A hand-set camera boom has the same swivel joint at both ends. This part is the turning half, fixed to the boom. z is measured up from its thrust face on the pivot's axis, in mm.

- Pivot pin: 30 in diameter, reaching z = 57. Two bushes, 34 outside and 15 long, sit at z = 0 to 15 and 35 to 50. Above them go a washer of 42 and a circlip.
- Stop: an 8 mm pin, 25.5 from the axis, stands up to z = 7. It must end the swing at ±115 degrees from where the boom lies over it.
- Boom: square tube of 60, wall 4, 6061, centred on z = 82, permanently joined.
- A 6 mm cable comes up through the pin and turns into the tube.
- Friction on the pin is set by an M8 screw.
- Load: 157 N m about a level axis, with a hand pulling on the stretched boom.
- 100 a year.

The joint needs coaxial bores, a curved track and a flat face for the boom, so it is milled to 66 mm square from 70 mm square 6061 bar, from both ends, and then from the flat side for the cable's hole and the M8 thread. The side away from the boom is rounded; the flat side takes the weld.

The bushes' middles lie 35 mm apart, so 157 N m loads each with 4.5 kN, or 10 MPa over 30 × 15 mm. Above z = 50 the bore opens to 44 mm. That gives a seat for the washer, room for the circlip, and space for the cable to turn into the boom through a 20 mm hole. The part is 115 mm high, 3 more than the tube's upper face.

The stop pin runs in a track 9 mm wide and 9 deep in the thrust face. The track's length allows for the pin's play, so the swing ends at 115 degrees. The M8 thread enters through the flat face at z = 25, between the two bushes, and its screw presses on the pin itself.

The part in build123d (millimetres):

```python
"""Boom knuckle."""

import math
from collections import namedtuple
from build123d import *

BOOM_TUBE = 60
KNUCKLE = 66
KNUCKLE_H = 115
PIN_L = 50
BOOM_SWING, STOP_CIRCLE, STOP_PIN, BOOM_BUSH = 115, 51, 8, (34, 15)
PITCH = {2: 0.4, 2.5: 0.45, 3: 0.5, 4: 0.7, 5: 0.8, 6: 1, 8: 1.25, 10: 1.5, 12: 1.75}
TAP_DRILL = {2: 1.6, 2.5: 2.05, 3: 2.5, 4: 3.3, 5: 4.2, 6: 5, 8: 6.8, 10: 8.5, 12: 10.2}
UP = (0, 0, 1)


def around(circle, angles, z=0):
    return [Vector(circle / 2 * math.cos(math.radians(a)), circle / 2 * math.sin(math.radians(a)), z) for a in angles]


def corners(outline):
    """(diameter, z) or (diameter, z, chamfer) to (radius, z), with the chamfers cut."""
    points, out = [Vector(p[0] / 2, p[1]) for p in outline], []
    for k, p in enumerate(outline):
        ends = [points[k] + (q - points[k]).normalized() * p[2] for q in (points[k - 1], points[(k + 1) % len(points)])] if len(p) > 2 else [points[k]]
        out += [(round(q.X, 4), round(q.Y, 4)) for q in ends]
    return [p for k, p in enumerate(out) if p != out[k - 1]]


def half(outline, frame=Location()):
    """The half section of a turned shape."""
    return Face(Wire.make_polygon([(frame * Pos(r, 0, z)).position for r, z in corners(outline)]))


def spun(outline, frame=Location()):
    """A turned body about the Z axis of a frame."""
    return Solid.revolve(half(outline), 360, Axis.Z).moved(frame)


def rounded(points, plane=Plane.XY):
    """A face through corners (u, v) or (u, v, radius)."""
    flat, stops = [Vector(p[0], p[1]) for p in points], []
    for k, p in enumerate(points):
        here = flat[k]
        if len(p) < 3 or not p[2]:
            stops.append([here])
            continue
        a, b = (flat[k - 1] - here).normalized(), (flat[(k + 1) % len(flat)] - here).normalized()
        angle = math.acos(a.dot(b)) / 2
        leg = p[2] / math.tan(angle)
        stops.append([here + a * leg, here + (a + b).normalized() * (p[2] / math.sin(angle) - p[2]), here + b * leg])
    edges = []
    for k, stop in enumerate(stops):
        edges += [Edge.make_three_point_arc(*stop)] if len(stop) > 1 else []
        if (stop[-1] - stops[(k + 1) % len(stops)][0]).length > 1e-6:
            edges.append(Edge.make_line(stop[-1], stops[(k + 1) % len(stops)][0]))
    return Face(Wire(edges)).moved(plane.location)


Bore = namedtuple("Bore", "kind at out d depth through sink")


def plain(points, out, d, depth, sink=None, through=True):
    return [Bore("clear", Vector(p), Vector(out), d, depth, through, sink) for p in points]


def tapped(points, out, thread, depth, through=False):
    return [Bore("tap", Vector(p), Vector(out), thread, depth, through, None) for p in points]


def steps(hole):
    """Drill diameter, depth of its full diameter, and depth of the finished diameter."""
    if hole.kind == "tap":
        done = hole.depth + 2 * PITCH[hole.d] * hole.through
        return TAP_DRILL[hole.d], done + 2 * PITCH[hole.d], done
    done = hole.depth + 0.3 * hole.through
    return (round(hole.d - 0.2, 1), done + 0.6, done) if hole.kind == "ream" else (hole.d, done, done)


def drill(holes):
    """Cuts the holes out of the part that is being built."""
    bits = []
    for hole in holes:
        core, deep, done = steps(hole)
        wide, sunk = hole.sink or (hole.d, 0)
        mouth = [(wide + 0.4, 0.2), (hole.d, (hole.d - wide) / 2)] if sunk is None else [(wide, 0.2), (wide, -sunk), (hole.d, -sunk)] if sunk else [(wide, 0.2)]
        bits.append(spun([(0, 0.2), *mouth, (hole.d, -done), (core, -done), (core, -deep), (0, -deep - 0.3 * core)], Plane(hole.at, z_dir=hole.out).location * Rot(0, 0, 37)))
    add(bits, mode=Mode.SUBTRACT, clean=False)


def noted(builder, **features):
    """The finished part, with the feature lists that its programs are written from."""
    part = builder.part
    part.features = features
    return part


BOOM_MID, KNUCKLE_ROOM = KNUCKLE_H - 3 - BOOM_TUBE / 2, 44
STOP_SLOT, STOP_ARC = STOP_PIN + 1, BOOM_SWING - math.degrees(1 / STOP_CIRCLE)  # the stop pin's track under each knuckle


def knuckle_outline():
    r = KNUCKLE / 2
    return [(-r, -r, r - 1), (r, -r, 2), (r, r, 2), (-r, r, r - 1)]


def stop_track(circle=STOP_CIRCLE, arc=STOP_ARC, slot=STOP_SLOT):
    with BuildSketch(mode=Mode.PRIVATE) as track:
        SlotArc(Edge.make_three_point_arc(*around(circle, (-arc, 0, arc))), slot)
    return track.face()


holes = plain([(KNUCKLE / 2, 0, BOOM_MID)], (1, 0, 0), 20, 15) + tapped([(KNUCKLE / 2, 0, PIN_L / 2)], (1, 0, 0), 8, 16.5, True)  # the cable's way and the brake screw
with BuildPart() as part:
    extrude(rounded(knuckle_outline()), KNUCKLE_H)
    revolve(half([(0, 0), (BOOM_BUSH[0], 0), (BOOM_BUSH[0], PIN_L), (KNUCKLE_ROOM, PIN_L), (KNUCKLE_ROOM, KNUCKLE_H), (0, KNUCKLE_H)]), mode=Mode.SUBTRACT)
    extrude(stop_track(), STOP_SLOT, dir=UP, mode=Mode.SUBTRACT)
    drill(holes)

result = noted(part, holes=holes)
```
